- Purpose: turn air pressure into thrust on the rod that opens and closes a gripper's jaws.
- Datum: the cylinder's floor, z up, piston down.
- Cylinder: 34 mm bore. The piston rests on the floor when down and rises 11.04 mm; the gland above is at z = 21.8.
- Opening air comes in through a 2.5 mm hole in the bore's wall, with its top edge at z = 3.6. It must work with the piston right down.
- Rod: 12 mm nominal, its end face at z = 5.7, with an M3 thread 6 deep in that end.
- Thrust at 7 bar: 635 N up, 556 N down.
- Neither side may leak to the other, also along the rod's thread.
- -28 to 80 °C, greased for life.
- 300 a year.

The gland leaves 21.8 - 11.04 = 10.76 mm of height, and the piston uses 10.2. It is turned from 6061-T6, with land, grooves and rod socket in one chucking.

- At 33.6 mm across, it never touches the bore. A split PTFE guide ring carries it and an O-ring above that seals.
- A foot, 14 mm across and 2.8 mm high, is the lower stop and leaves room for air under the piston. The guide ring's groove starts at 3.65 mm, just above the air hole's edge.
- The rod sits in a socket 4.5 mm deep, so upward thrust goes straight into its end face. Downward thrust passes through one countersunk M3. Air from above also enters the socket, as far as the small O-ring, and pushes piston and rod apart, so the screw carries nearly the full bore's 635 N: 635 / 5.03 = 126 MPa.
- A small O-ring pocket under the rod's end seals the screw hole.
- Two 3 mm holes in the underside take a pin spanner, which holds the piston while the screw is tightened.

CAD program (OpenSCAD, mm):

```openscad
// Spreading piston. Its foot is the closed stop, and keeps the guide ring above the opening port.

$fn = 96;
eps = 0.01;

EDGE = 0.3;                     // edge break and lead-in
DRILL_POINT = 140;
GROOVE_W = 2.0;
GROOVE_H = 1.3;
STATIC_H = 1.15;
SMALL_SEAL_D = 6.8;             // the pocket of the small O-rings
BAND_T = 1.5;
BAND_PLAY = 0.08;
BAND_GROOVE_W = 2.6;
PISTON_PLAY = 0.4;              // on diameter: no piston touches its bore
M3_CLEAR = 3.4;
BORE_D = 34;
ROD_D = 12;
PISTON_H = 10.2;
PISTON_FOOT_D = 14;
PISTON_FOOT_H = 2.8;
PISTON_BAND_Z = 3.65;
PISTON_GROOVE_Z = 7.1;
PISTON_SOCKET = 4.5;
PISTON_SCREW_SUNK = 0.24;
SPANNER_R = 10.5;               // two holes hold the piston while its screw is tightened
SPANNER_HOLE = [3, 3.5];        // diameter, depth
SUNK_HEAD_D = 6.72;             // ISO 10642 M3

PISTON_R = (BORE_D - PISTON_PLAY) / 2;
SOCKET_Z = PISTON_H - PISTON_SOCKET;
PISTON_SINK_R = SUNK_HEAD_D / 2 + PISTON_SCREW_SUNK;
BAND_DEPTH = BAND_T + (BAND_PLAY - PISTON_PLAY) / 2;

// (radius, height) corners, going up
PISTON_OUTSIDE = [
    [PISTON_FOOT_D / 2 - EDGE, 0],
    [PISTON_FOOT_D / 2, EDGE],
    [PISTON_FOOT_D / 2, PISTON_FOOT_H],
    [PISTON_R - EDGE, PISTON_FOOT_H],
    [PISTON_R, PISTON_FOOT_H + EDGE],
    [PISTON_R, PISTON_H - EDGE],
    [PISTON_R - EDGE, PISTON_H]
];

// (radius, height) corners, going down
PISTON_INSIDE = [
    [ROD_D / 2 + EDGE, PISTON_H],
    [ROD_D / 2, PISTON_H - EDGE],
    [ROD_D / 2, SOCKET_Z],
    [SMALL_SEAL_D / 2, SOCKET_Z],
    [SMALL_SEAL_D / 2, SOCKET_Z - STATIC_H],
    [M3_CLEAR / 2, SOCKET_Z - STATIC_H],
    [M3_CLEAR / 2, PISTON_SINK_R - M3_CLEAR / 2],
    [PISTON_SINK_R, 0]
];

function point_length(d) = d / 2 / tan(DRILL_POINT / 2);

// The section of a groove in a turned face of radius r, going up.
module groove(r, z, depth, width = GROOVE_W) {
    translate([r - depth, z])
        square([depth + eps, width]);
}

// The room that a drilled hole takes, from z = 0 up.
module hole(d, depth) {
    rotate_extrude()
        polygon([[0, -eps], [d / 2, -eps], [d / 2, depth], [0, depth + point_length(d)]]);
}

module piston() {
    difference() {
        rotate_extrude()
            difference() {
                polygon(concat(PISTON_OUTSIDE, PISTON_INSIDE));
                groove(PISTON_R, PISTON_GROOVE_Z, GROOVE_H - PISTON_PLAY / 2);
                groove(PISTON_R, PISTON_BAND_Z, BAND_DEPTH, BAND_GROOVE_W);
            }
        for (a = [0, 180])
            rotate([0, 0, a])
                translate([SPANNER_R, 0, PISTON_FOOT_H])
                    hole(SPANNER_HOLE[0], SPANNER_HOLE[1]);
    }
}

piston();
```
